- Job: joins a take-out robot's frame to the top of a moulding press's fixed platen.
- Datum: middle of the platen's hole pattern, on the platen; x along the press, y across it.
- Platen: six M16 screws at x = −52, 0, 52 and y = ±148.
- Frame above: two upright 6 mm steel plates with outer faces at x = ±80, reaching from y = −168 to 168. Two 6 mm cross webs between them start at y = −76 and y = 100.
- Worst load: the carriage hits its far stop. This gives 11 kN along y and a tipping moment of 7.5 kN m that lifts the row at y = −148.
- Indoors, some oil.
- 400 a year.

The frame plates are steel and the joint must carry a shock, so I weld them to a plate of S235. It is laser-cut, with the six 18 mm holes cut in the same pass, and powder-coated after welding.

The lifted row carries 7.5/0.296 = 25 kN, or 8.5 kN a bolt. Between the uprights the plate spans 148 mm. Taken as simply supported, the three bolts bend it with 8.5 × (37 + 22) = 500 N m. The strip from the free edge to the web is 95 mm wide, 77 mm less the hole. At 15 mm thick that gives 174 MPa; at 12 mm it would be about 270 MPa, above the steel's yield.

The outline is 166 × 342 mm. That leaves a 3 mm ledge outside the uprights all round for the weld. The corners have a 3 mm radius.

CAD program (build123d, mm):

```python
"""Base foot."""

from itertools import product as every
from build123d import *

RIGHT = (1, 0, 0)
BACK = (0, 1, 0)
UP = (0, 0, 1)


def about(centre, half):
    return centre - half, centre + half


def size(span):
    return span[1] - span[0]


def grid(x, y, z):
    return list(every(*[v if isinstance(v, (tuple, list)) else (v,) for v in (x, y, z)]))


FOOT_W, FOOT_L, FOOT_T = 166, 342, 15
PLATEN_HOLE, PLATEN_HOLES = 18, grid((-52, 0, 52), (-148, 148), 0)  # for M16


def outline(*corners):
    """A sketch through corners (u, v) or (u, v, radius)."""
    with BuildSketch() as sketch:
        Polygon(*[c[:2] for c in corners], align=None)
        for corner in corners:
            if len(corner) > 2 and corner[2]:
                fillet(sketch.vertices().sort_by_distance((*corner[:2], 0))[0], corner[2])
    return sketch.sketch


def panel(u, v, radius=0):
    return outline((u[0], v[0], radius), (u[1], v[0], radius), (u[1], v[1], radius), (u[0], v[1], radius))


def slab(sketch, way, span, mode=Mode.ADD):
    """Extrudes a sketch along RIGHT (it is drawn in y, z), BACK (x, z) or UP (x, y)."""
    plane = {RIGHT: Plane.YZ.offset(span[0]), BACK: Plane.XZ.offset(-span[0]), UP: Plane.XY.offset(span[0])}[way]
    extrude(plane * sketch, amount=size(span), dir=way, mode=mode)


def rods(d, points, way, length, mode=Mode.ADD):
    with Locations(*[Plane(origin=p, z_dir=way).location for p in points]):
        Cylinder(d / 2, length, align=(Align.CENTER, Align.CENTER, Align.MIN), mode=mode)


def holes(d, points, way, depth):
    rods(d, points, way, depth, Mode.SUBTRACT)


with BuildPart() as foot:
    slab(panel(about(0, FOOT_W / 2), about(0, FOOT_L / 2), 3), UP, (0, FOOT_T))
    holes(PLATEN_HOLE, PLATEN_HOLES, UP, FOOT_T)

result = foot.part
```
